- Job: hold a robot's cabinet above its base, across an open level where electronics sit and a scanner looks out.
- Datum: floor under the robot's middle. Lower plate's top at z 238, upper plate's underside at z 364.
- Positions: (±150, ±200) mm. Both plates are 6 mm thick with 9 mm holes there.
- Load on each: up to 500 N down, 150 N up and 40 N sideways, from payload and a 150 N push at the cabinet's top.
- All must be equally long, or the upper plate is strained.
- Slim, since electronics and cables share the level.
- Dry indoor air; 800 a year.

The gap between the plates fixes the length at 126 mm. The load hardly matters: 500 N on a 20 mm bar with an 8 mm thread is about 2 MPa, and 40 N sideways adds some 3 MPa of bending. What sets the diameter is the seat. Twenty millimetres leaves 6 mm of steel round an M8 thread and a broad face against each plate.

Bright free-cutting bar needs no turning on its outside. It is faced to length, chamfered 0.5 and tapped M8 at both ends, 21 deep in a 26 mm hole. The middle stays solid. Both ends are alike, so it can't be fitted wrongly. Zinc plating keeps rust off.

The model, in build123d:

```python
"""Post. It is drawn about its own axis, with z = 0 at its lower end, which stands 238 above the floor."""

import math
from build123d import *

LOW = (Align.CENTER, Align.CENTER, Align.MIN)
PX = (1, 0, 0)
PY = (0, 1, 0)
PZ = (0, 0, 1)
NZ = (0, 0, -1)


def tan(degrees):
    return math.tan(math.radians(degrees))


SILL = 370
SLOT_LOW = 238
PLATE_T = 6
FLOOR_UNDER = SILL - PLATE_T
POST_D = 20
POST_L = FLOOR_UNDER - SLOT_LOW
POST_THREAD = 21
POST_DRILLED = 26
LEAD_IN = 0.5


def at(point, z=PZ, x=None):
    """The place of a piece whose own z, and x, point these ways."""
    return Location(Plane(point, x or (PY if abs(z[0]) > 0.9 else PX), z))


def outline(points, radius=0):
    """A closed outline, its corners rounded."""
    turn = sum(a[0] * b[1] - a[1] * b[0] for a, b in zip(points, [*points[1:], points[0]]))
    with BuildSketch(mode=Mode.PRIVATE) as shape:
        Polygon(*(points if turn > 0 else points[::-1]), align=None)
        if radius:
            fillet(shape.vertices(), radius)
    return shape.sketch


def blind_hole(d, deep, drill, drilled):
    """A tapped or reamed hole from z = 0 down, with the drilled hole and its point below it."""
    with BuildPart(mode=Mode.PRIVATE) as hole:
        revolve(Plane.XZ * outline([(0, 0), (d / 2, 0), (d / 2, -deep), (drill / 2, -deep), (drill / 2, -drilled), (0, -drilled - drill / 2 / tan(59))]), Axis.Z)
    return hole.part


def m8_hole():
    return blind_hole(8, POST_THREAD, 6.8, POST_DRILLED)


length = POST_L

hole = m8_hole()
with BuildPart() as post:
    Cylinder(POST_D / 2, length, align=LOW)
    chamfer(post.edges().filter_by(GeomType.CIRCLE), LEAD_IN)
    with Locations(at((0, 0, 0), NZ), at((0, 0, length))):
        add(hole, mode=Mode.SUBTRACT)

result = post.part
```
